Please design the facing of a laboratory chiller's control panel. It closes the panel's openings against splashes of water and glycol, passes finger presses to four switches and holds the display filter.

Positions are (right, up) in mm from a point 12 mm above the middle of the lamp row.

- Display: panel opening 69 × 22 at (-12, 19.5). In it lies a 68 × 21 filter, flush with the panel; the digits behind fill 46 × 14.2.
- Keys: 17 mm openings at (±33.5, -12), (0, -1.5) and (0, -22.5). The switch tips stand 0.5 mm out of the panel's face.
- Lamps: four light pipes of 3.2 mm at (±5.5, -12) and (±16.5, -12). They stand out 0.3 mm and must not stand proud of the finished front.

The flat panel is free from -65 to 62 across and from -44 to 43 up. Rooms are at 10 to 35 °C. Quantity: 1,000 a year.

PET film bears glycol and repeated flexing. At 0.3 mm it ends flush with the light pipes. The keys are thermoformed first; then the outline, window and lamp holes are cut.

Each key is a raised disc, 11 mm across on top and 0.7 mm high. The switch tip stands 0.5 mm out, so 0.2 mm stays free and no switch is held down. The key's sides slope at 45°, which lets the film leave the tool. At its foot the key is 12.4 mm wide, so a flat ring of 2.3 mm can flex inside the 17 mm opening.

The window is 64 × 17 mm. It clears the digits and leaves a 2 mm band all round to glue the filter to. Lamp holes of 3.2 mm, the size of the pipes, would leave no play: a hole cut a little small or off its place would catch on its pipe and keep the film from lying flat. So they are 3.5 mm, which leaves 0.15 mm all round. Splashes can enter this gap, and the film then reaches only 0.25 mm inside the edge of the 4 mm panel openings that the pipes are pressed into, too little to count on as a seal. So each pipe also gets a bead of neutral-cure silicone round it behind the panel, before the switches are fitted there. The bead is at most 1 mm wide, as only 1.35 mm of panel lies between the openings of the two middle pipes and those of the upper and lower keys.

The outline is 109 × 67 mm with 3 mm corners. That leaves 3 mm of glued film above the display opening and 2.5 mm below the lowest key opening, the two narrowest places at the edge.

CAD program (FreeCAD, mm):

```python
"""Overlay."""

import FreeCAD as App
import Part
from FreeCAD import Vector

OVERLAY_W = 109
OVERLAY_H = 67
OVERLAY_R = 3
OVERLAY_T = 0.3
WINDOW = (-12, 19.5)
WINDOW_W = 64
WINDOW_H = 17
WINDOW_R = 1
KEY_ROW, KEY_D, KEY_RISE = -12, 11, 0.7
LAMP_D = 3.5  # clears the 3.2 mm light pipes by 0.15 mm all round
KEYS = [(-33.5, KEY_ROW), (33.5, KEY_ROW), (0, KEY_ROW + 10.5), (0, KEY_ROW - 10.5)]
LAMPS = [(11 * (k - 1.5), KEY_ROW) for k in range(4)]


def rounded_plate(x, y, w, h, r):
    plate = Part.makeBox(w, h, OVERLAY_T, Vector(x - w / 2, y - h / 2, 0))
    corners = [e for e in plate.Edges if e.BoundBox.ZLength > OVERLAY_T / 2]
    return plate.makeFillet(r, corners)


def key_cones(z):
    return [
        Part.makeCone(KEY_D / 2 + KEY_RISE, KEY_D / 2, KEY_RISE, Vector(x, y, z))
        for x, y in KEYS
    ]


overlay = rounded_plate(0, 0, OVERLAY_W, OVERLAY_H, OVERLAY_R)
overlay = overlay.cut(rounded_plate(*WINDOW, WINDOW_W, WINDOW_H, WINDOW_R))
for x, y in LAMPS:
    overlay = overlay.cut(Part.makeCylinder(LAMP_D / 2, OVERLAY_T, Vector(x, y, 0)))

# embossed keys
overlay = overlay.multiFuse(key_cones(OVERLAY_T)).removeSplitter()
for cone in key_cones(0):
    overlay = overlay.cut(cone)

result = overlay.removeSplitter()
Part.show(result)
```
